Design the rigid core of a 70 mm drive wheel for a small floor robot. Use the tyre's mid-plane as datum, positive toward the gear case.

The soft tyre is 23 mm wide, with a bore of 58.6 mm on the gear-case side and 58.1 mm on the other. It has no other hold, so it must sit stretched by 2 to 3 %. The drive shaft ends in a hexagon that tapers from 7.63 mm across flats at +4.8 mm, where the shaft's 9.7 mm journal stops, to 7.50 mm at −1.4 mm, with a pilot hole for a 2.9 mm screw in its end. Round the shaft, the bush's housing is 18 mm across and comes as close as +5 mm. The gear case's face is at +13 mm.

The wheel carries 17 N and its motor can peak at 0.8 N m. It turns at 80 rpm among hair and damp dust. Each robot has two, so 200,000 a year.

The bush should sit as near the tyre's middle as possible, because the load's overhang bends the shaft. The hub is therefore dished: a well about 20 mm across takes the bush's housing with 1 mm to spare, and its floor lies at +4.4 mm.

The hexagon socket starts there and is 5.8 mm deep. At 0.8 N m its faces see about 10 MPa on average, so ABS is strong enough and moulds true. The socket tapers like the shaft, with about 0.05 mm of play across the flats. A 2.2 mm floor behind it takes the screw, driven from the side away from the gears.

The rim is 60 mm across and stretches the tyre by 2.4 %. It tapers 0.6°, as the tyre's bore does, which also lets it leave the mould. A web 1.6 to 2 mm thick near the gear-case side joins rim and centre, stiffened by six ribs of 1.5 mm. All features draw along the axle in a two-part injection mould.

CAD program (CadQuery, mm):

```python
"""Wheel hub. Its z runs along the axle from the tyre's mid-plane toward the gear case."""

import math
import cadquery as cq

RIB_DRAFT = 0.6
CLEAR = 3.3
WHEEL_WIDTH = 24.0
RIM_R = 30.0


def slope(degrees):
    return math.tan(math.radians(degrees))


def hexagon(flats):
    """The diameter over corners of a hexagon, from its width over flats."""
    return flats / math.cos(math.pi / 6)


half = WHEEL_WIDTH / 2 - 0.5
lean = 2 * half * slope(RIB_DRAFT)

hub = (
    cq.Workplane("XZ")
    .polyline([
        (0, -3.6), (5.9, -3.6), (6, 2.2), (11.8, 2.2), (12, half - 2), (RIM_R - 2, half - 2),
        (RIM_R - 1.7, -half), (RIM_R - lean, -half), (RIM_R, half), (RIM_R - 3, half),
        (RIM_R - 3.5, half - 0.4), (10.1, half), (9.9, 4.4), (0, 4.4),
    ])
    .close()
    .revolve(360, (0, 0, 0), (0, 1, 0))
)

# Six ribs from the hub's wall to the rim, narrowing away from the web
rib_start, rib_end = 11, RIM_R - 1.2
ribs = (
    cq.Workplane("XY")
    .workplane(offset=half - 1)
    .polarArray((rib_start + rib_end) / 2, 0, 360, 6)
    .rect(rib_end - rib_start, 1.5)
    .extrude(2.6 - (half - 1), taper=RIB_DRAFT)
)

# Hexagonal socket, widening toward its mouth
socket_depth = 5 + 1.4
socket = (
    cq.Workplane("XY")
    .workplane(offset=-1.4)
    .polygon(6, hexagon(7.55))
    .workplane(offset=socket_depth)
    .polygon(6, hexagon(7.55 + 2 * socket_depth * slope(RIB_DRAFT)))
    .loft(ruled=True)
)

screw_hole = cq.Workplane("XY").workplane(offset=-5).circle(CLEAR / 2).extrude(5)

result = hub.union(ribs).cut(socket).cut(screw_hole)
```
